Right half of a toy robot's head. It holds the face and speaker, and children lift the 350 g toy by it.

Datum: seam plane, neck's axis, neck's top at its sides. Sizes in mm.
- Neck: superellipse, half axes 27 x 21, exponent 3.2. A lug 1.6 proud, 15 long and 1.4 high tops out at the datum.
- Left half: 2.2 screws reach 5 past the seam at 5.7 forward, 27 up and 4.3 forward, 10 up. Pins, 2.4 x 2.5: 21 forward, 46.5 up; 30 back, 6.9 up.
- Ear: disc of radius 16.7, 40 out, 5 forward, 18.5 up. Its 5.3 pegs lie on the screws' axes. Its fin shares the seat: 34 long, centred on the disc, 15 high in front and 27.2 behind, corners rounded by 3.5, rising 5° backward.
- Face stack (visor's flange and mask): 73.8 x 47.6, 2.4 thick, front 2.3 behind a bezel centred 35 forward, 17.9 up, tipped 3° down. The visor's front, 70.6 x 44.4, stands through the bezel. All are superellipses of exponent 3.2.
- Speaker: rim 20 across, 1 thick, 45 up, 4 back.
- Cap's hook: 3.8 out, 6.4 back, catching at 48.1 up.

100,000 a year.

Everything in the head is trapped when the halves close, so this half is a shell with seats open to the seam. It is injection moulded in ABS, 1.5 thick, and its inner seats face the seam so that the core can form them.

Two tubes, 7 across, run from the ear's seat to the seam. Each has a 1.8 pilot, 6 deep, for a screw. Its outer end is bored 5.2, so the ear's 5.3 pegs press into it. Holes of 2.5 take the left half's pins.

A groove behind the bezel takes the face stack with about 0.05 to spare at the side, where short ribs back it up. The bezel's back leans for draft, so at the seam it stands 0.4 off the stack. The neck fits with 0.1 to 0.15 of clearance. Two ribs, 1 thick, steady it. They are notched round the lug, and the notches' floors, 1 x 1.5 each, carry up to the toy's 3.4 N when it is lifted: 1.1 MPa, which is little for ABS.

The speaker's rim slides into 1.1 slots in two ribs. Beside the opening for the cap's hook, a rib gives the hook its ledge. Four slots in the back let sound out. They narrow away from the seam, for draft.

The part in CadQuery (millimetres):

```python
"""Head right. It lies at x < 0 and faces -y; the datum, the neck's top at its sides, is at z = 103.5."""

from math import cos, radians, sin, tan
import cadquery as cq

X = cq.Vector(1, 0, 0)
DRAFT = 0.6
WALL = 1.5
PILOT = 1.8
PIN_D = 2.5  # locating pins
FACE_Y, FACE_Z, FACE_TILT = -35, 121.4, 3
HEAD_ROWS = [
    (FACE_Y, 37.7, 97.2, 145.7, FACE_Z, 3.2, 3.2, 1),
    (-34.7, 38.6, 96.5, 146.6, FACE_Z, 3.2, 3.2, 1),
    (-33.9, 39.5, 95.9, 147.6, FACE_Z, 3.2, 3.2, 1),
    (-32.4, 40.3, 95.6, 148.7, FACE_Z, 3.15, 3.2, 1),
    (-29.5, 41.2, 95.5, 150.2, 121.2, 3.05, 3.2, 0.9),
    (-25, 42.2, 95.5, 152, 121, 2.9, 3.2, 0.7),
    (-18, 43.3, 95.5, 154, 120.7, 2.7, 3.1, 0.4),
    (-9, 44, 95.5, 155.4, 120.5, 2.55, 3, 0.1),
    (0, 43.7, 95.7, 156, 120.7, 2.45, 2.9, 0),
    (9, 42.3, 96.5, 155.8, 121.4, 2.4, 2.75, 0),
    (17.5, 39.3, 98.5, 154.3, 122.5, 2.35, 2.6, 0),
    (25, 34.5, 101.7, 151.3, 123.8, 2.3, 2.45, 0),
    (31, 28.1, 106.3, 146.8, 125, 2.2, 2.3, 0),
    (35.3, 20.3, 112, 140.8, 126, 2.1, 2.1, 0),
    (37.7, 13, 117.5, 135.5, 126.5, 2, 2, 0),
    (38.9, 5, 123, 130, 126.5, 2, 2, 0),
]
HEAD_PINS = [(-21, 150), (30, 110.4)]  # y, z
EAR_X, EAR_Y, EAR_Z, EAR_R, EAR_TILT = 40, -5, 122, 16.7, 5
EAR_FIN = [(-17, -7.5), (17, -13.6), (17, 13.6), (-17, 7.5)]  # backward, up
EAR_PEG_D, EAR_PEGS = 5.2, (-8.5, 8.5)  # the ear's pegs press into wells on the screws' axes
EAR_GATE, GATE_ROOM = 1.4, 0.7  # the ear's gate, across and high, and the room left beside it
CAP_Y = 4
CAP_HOOK = (3.8, CAP_Y + 2.4, 1.7, 151.6)  # x, y, half width, height of the catch
SPEAKER_Z, SPEAKER_RIBS = 148.5, 5.5
VENT_Y, VENT_Z, VENT_HALF, VENT_PITCH, VENTS = 33, 126.5, 7, 3.3, 4  # sound slots in the back of the head
FACE = cq.Plane(
    origin=(0, FACE_Y, FACE_Z),
    xDir=(1, 0, 0),
    normal=(0, -cos(radians(FACE_TILT)), -sin(radians(FACE_TILT))),
)
VISOR_A, VISOR_B, VISOR_N = 35.3, 22.2, 3.2
VISOR_FLANGE = 1.6
SEAT_Z, MASK_Z, MASK_BACK = -2.3, -3.5, -4.7
SEAT = cq.Plane(cq.Location(FACE) * cq.Location((VISOR_A + VISOR_FLANGE, 0, SEAT_Z), (0, 1, 0), DRAFT))  # the back of the bezel
NECK_A, NECK_B, NECK_N, NECK_TOP, NECK_LUG = 27, 21, 3.2, 103.5, 1.6


def step(place, angle, distance):
    return place[0] + distance * cos(radians(angle)), place[1] + distance * sin(radians(angle))


EAR = cq.Plane(origin=(EAR_X, EAR_Y, EAR_Z), xDir=(0, *step((0, 0), EAR_TILT, 1)), normal=(1, 0, 0))
HEAD_SCREWS = [step((EAR_Y, EAR_Z), 90 + EAR_TILT, up) for up in EAR_PEGS]


def peg(start, way, d, length, draft=DRAFT):
    """A round boss or pin, d across at its start, that narrows by the draft."""
    end = d - 2 * length * tan(radians(draft))
    return cq.Solid.makeCone(d / 2, end / 2, length, cq.Vector(*start), way)


def block(xs, ys, zs):
    return cq.Workplane(origin=(xs[0], ys[0], zs[0])).box(
        xs[1] - xs[0], ys[1] - ys[0], zs[1] - zs[0], centered=False
    )


def rib(plane, us, vs, depth):
    """A rectangle on the workplane that widens by the draft over the depth, with sharp corners."""
    middle = (us[0] + us[1]) / 2, (vs[0] + vs[1]) / 2
    wide, high = us[1] - us[0], vs[1] - vs[0]
    growth = 2 * depth * tan(radians(DRAFT))
    return (
        plane.moveTo(*middle)
        .rect(wide, high)
        .workplane(offset=depth)
        .moveTo(*middle)
        .rect(wide + growth, high + growth)
        .loft(ruled=True)
    )


def at_x(x):
    return cq.Workplane("YZ", origin=(x, 0, 0))


def full(angle, n):
    """A point of the unit superellipse of fullness n."""
    c, s = cos(radians(angle)), sin(radians(angle))
    r = (abs(c) ** n + abs(s) ** n) ** (-1 / n)
    return r * c, r * s


def half_oval(plane, a, b, n):
    """The half of a superellipse at x > 0, whose ends lean in for draft, with a land across the seam."""
    points = [(a * u, b * v * (1 - 0.012 * u * a / b)) for u, v in (full(k * 10, n) for k in range(-9, 10))]
    return (
        plane.spline(points, tangents=[(1, 0.014), (-1, 0.014)], parameters=list(range(19)))
        .lineTo(-2, b)
        .lineTo(-2, -b)
        .close()
    )


def head_body(wall=0.0):
    """The left half of the head; with a wall, the room inside it, which runs past the seam."""
    sections, middle, seam = [], 2, -1 if wall else 0
    for y, half, bottom, top, mid, above, below, tilt in HEAD_ROWS:
        y, half = middle + (y - middle) * (1 - wall / 37), half * (1 - wall / 44)
        bottom, top = (mid + (z - mid) * (1 - wall / reach) for z, reach in ((bottom, 25), (top, 34)))
        points = []
        for k in range(-8, 9):
            u, v = full(k * 90 / 8, above if k > 0 else below)
            z = mid + v * (top - mid if k > 0 else mid - bottom) - 0.015 * u * half * v
            lean = 0.012 * u * half * (y - middle) / 37 + tilt * (z - FACE_Z) * tan(radians(FACE_TILT))
            points.append(cq.Vector(seam + u * (half - seam), y - lean, z))
        normal = (points[8] - points[0]).cross(points[-1] - points[0])
        ways = [cq.Vector(way, -(way * normal.x + 0.02 * normal.z) / normal.y, 0.02) for way in (1, -1)]
        curve = cq.Edge.makeSpline(
            points, tangents=[w * (half / 5) for w in ways], parameters=list(range(17)), scale=False
        )
        sections.append(cq.Wire.assembleEdges([curve, cq.Edge.makeLine(points[-1], points[0])]))
    return cq.Workplane(obj=cq.Solid.makeLoft(sections))


def ear_outline(gap, depth):
    fin = (
        cq.Workplane(EAR)
        .polyline(EAR_FIN)
        .close()
        .offset2D(gap, "intersection")
        .extrude(depth)
        .edges("|X")
        .fillet(3.5 + gap)
    )
    return cq.Workplane(EAR).circle(EAR_R + gap).extrude(depth).union(fin)


def head_half():
    """What both halves share, drawn as the left one."""
    reach, hook, wide, catch = CAP_HOOK
    bezel = cq.Workplane(SEAT).moveTo(-15, 0).rect(60, 80).extrude(6)

    room = head_body(WALL).cut(bezel)
    room = room.cut(cq.Workplane(EAR).workplane(offset=-WALL).circle(EAR_R + 4).extrude(8))  # floor of the ear's seat
    for place in HEAD_SCREWS:  # screw tubes
        room = room.cut(peg((-2, *place), X, 7, EAR_X + 2, -DRAFT))
    for y, z in HEAD_PINS:
        room = room.cut(peg((-2, y, z), X, 4.8, 30, -DRAFT))
    behind = cq.Plane(origin=FACE.toWorldCoords((33, 0, 0)), xDir=FACE.yDir, normal=FACE.xDir)
    for side in (-1, 1):
        # ribs that steady the neck, and are notched below for its lug
        room = room.cut(rib(at_x(NECK_A + 0.1), (side * 6 - 0.5, side * 6 + 0.5), (92, NECK_TOP + 2.5), 14))
        # ribs that grip the speaker
        y = CAP_Y + side * SPEAKER_RIBS
        room = room.cut(rib(at_x(7), (y - 0.55, y + 0.55), (SPEAKER_Z - 3, 160), 28))
        # ribs behind the mask
        room = room.cut(
            rib(cq.Workplane(behind), (side * 8 - 0.5, side * 8 + 0.5), (MASK_BACK - 3, MASK_BACK - 0.05), 12)
        )
    room = room.cut(rib(at_x(reach), (hook - 0.7, hook + 0.7), (catch, 160), 20))  # the cap's hook catches under this rib

    groove = (  # takes the visor's flange and the mask
        half_oval(
            cq.Workplane(FACE).workplane(offset=MASK_BACK - 0.05),
            VISOR_A + VISOR_FLANGE + 0.15,
            VISOR_B + VISOR_FLANGE + 0.3,
            VISOR_N,
        )
        .extrude(4)
        .cut(bezel)
    )

    half = (
        head_body()
        .cut(room)
        .cut(half_oval(cq.Workplane(FACE).workplane(offset=MASK_Z), VISOR_A + 0.15, VISOR_B + 0.3, VISOR_N).extrude(6))
        .cut(groove)
        .cut(half_oval(cq.Workplane(origin=(0, 0, 90)), NECK_A + 0.1, NECK_B + 0.15, NECK_N).extrude(NECK_TOP - 90))
        .cut(block((NECK_A, NECK_A + NECK_LUG + 0.2), (-8, 8), (NECK_TOP - 1.45, NECK_TOP + 0.05)))
        .cut(block((6, 8.75), (CAP_Y - 8, CAP_Y + 8), (SPEAKER_Z - 1.05, SPEAKER_Z + 0.05)))
        .cut(block((-1, reach + 0.05), (hook - wide - 0.1, hook + wide + 0.1), (150, 160)))  # takes the cap's hooks
        .cut(ear_outline(0.15, 6))
    )
    gate = (  # behind the fin, for the ear's gate
        cq.Workplane(EAR)
        .workplane(offset=-0.4)
        .moveTo(EAR_FIN[1][0], 0)
        .rect(2 * GATE_ROOM, 2 * EAR_GATE)
        .extrude(6)
        .edges("|X")
        .fillet(0.5)
    )
    half = half.cut(gate)
    for k in range(VENTS):
        z = VENT_Z + (k - (VENTS - 1) / 2) * VENT_PITCH
        half = half.cut(
            cq.Workplane("XZ", origin=(0, VENT_Y, 0))
            .polyline([(-1, z - 1), (VENT_HALF, z - 0.55), (VENT_HALF, z + 0.55), (-1, z + 1)])
            .close()
            .extrude(-7)
        )
    for place in HEAD_SCREWS:  # lead-ins of the wells
        half = half.cut(peg((EAR_X, *place), -X, EAR_PEG_D + 0.6, 0.3, 45))
    return half


right = head_half().mirror("YZ")
for place in HEAD_SCREWS:
    right = right.cut(peg((-EAR_X, *place), X, EAR_PEG_D, EAR_X - 7.2))
    right = right.cut(peg((0, *place), -X, PILOT, 6))
right = right.cut(cq.Workplane("YZ").pushPoints(HEAD_PINS).circle(PIN_D / 2).extrude(-3))

result = right
```
